This is the replaceable 200 A contact between a cable lug and the spring fingers of a bushing, which take a 12.7 mm pin. From the lug's 12.8 mm wide flat, the 3/8-16 thread starts 2.6 mm in, below a 9.7 mm counterbore, and runs through to a pocket that ends at 17.5 mm; the other way, the fingers' mouth is 69 mm out, and they need at least 12 mm of pin. The outer end also holds a 6.35 mm insulating rod, 20 mm deep, with glue and a 2.5 x 12 mm cross pin 13.5 mm from the end; jointers tighten the contact with 3 mm wire to at most 13.6 N·m, and 100,000 are made a year.

Current and preload both call for hard-drawn copper, tinned for the contact faces. Bar of 12.7 mm is already the fingers' size, so only the ends are turned.

The rod is 83 mm long from its shoulder, which puts 14 mm in the fingers. The outer bore is 6.5 mm by 20.5 mm, for rod and glue. The cross pin is 0.35 mm short of the surface at each side, so the fingers cannot catch it. The section there is still 78 mm², or 2.6 A/mm².

The wire's 3.3 mm hole is 25 mm from the end, behind both the fingers and the bore, in solid copper.

The stud is 16.5 mm long. A 7.4 mm pilot finds the thread before it bites, and the run-out at the root hides in the lug's counterbore. At 13.6 N·m the stud carries 13.6 / (0.19 × 0.0095) = 7.5 kN, or 150 MPa on 50 mm².

CAD program (CadQuery, mm):

```python
"""Probe rod."""

from math import radians, tan
import cadquery as cq

THREAD_D = 9.525
PROBE_D, ROD_LONG, ROD_CHAMFER, WRENCH_HOLE, WRENCH_BACK = 12.7, 83, 0.2, 3.3, 25
STUD_LONG, PILOT_D, PILOT_LONG, PILOT_CHAMFER = 16.5, 7.4, 3, 1
SEAT_D = 6.5
SEAT_DEEP = 20.5
PIN_D = 2.5
PIN_BACK = 13.5
UPRIGHT = "ZX"


def revolved(*outline):
    """A round solid from points (along, radius), closed on its axis."""
    points = [(outline[0][0], 0), *outline, (outline[-1][0], 0)]
    return (
        cq.Workplane(UPRIGHT)
        .polyline(list(dict.fromkeys(points)))
        .close()
        .revolve(360, (0, 0, 0), (1, 0, 0))
    )


def drill_point(d):
    """The depth of a 140 degree drill's point."""
    return d / 2 * tan(radians(20))


def stud_outline():
    """From the rod's shoulder at 0 to the tip of the pilot, which starts the thread straight."""
    thread_end, flank = STUD_LONG - PILOT_LONG, (THREAD_D - PILOT_D) / 2
    return ((0, THREAD_D / 2), (thread_end - flank, THREAD_D / 2), (thread_end, PILOT_D / 2),
            (STUD_LONG - PILOT_CHAMFER, PILOT_D / 2), (STUD_LONG, PILOT_D / 2 - PILOT_CHAMFER))


floor = SEAT_DEEP - ROD_LONG
rod = (
    revolved((-ROD_LONG, PROBE_D / 2), (0, PROBE_D / 2), *stud_outline())
    .faces("<Z").edges().chamfer(ROD_CHAMFER)
    .cut(revolved((-ROD_LONG, SEAT_D / 2), (floor, SEAT_D / 2), (floor + drill_point(SEAT_D), 0)))
)
for d, back in ((PIN_D, PIN_BACK), (WRENCH_HOLE, WRENCH_BACK)):
    rod = rod.cut(
        cq.Workplane("YZ")
        .center(0, back - ROD_LONG)
        .circle(d / 2)
        .extrude(PROBE_D, both=True)
    )

result = rod
```
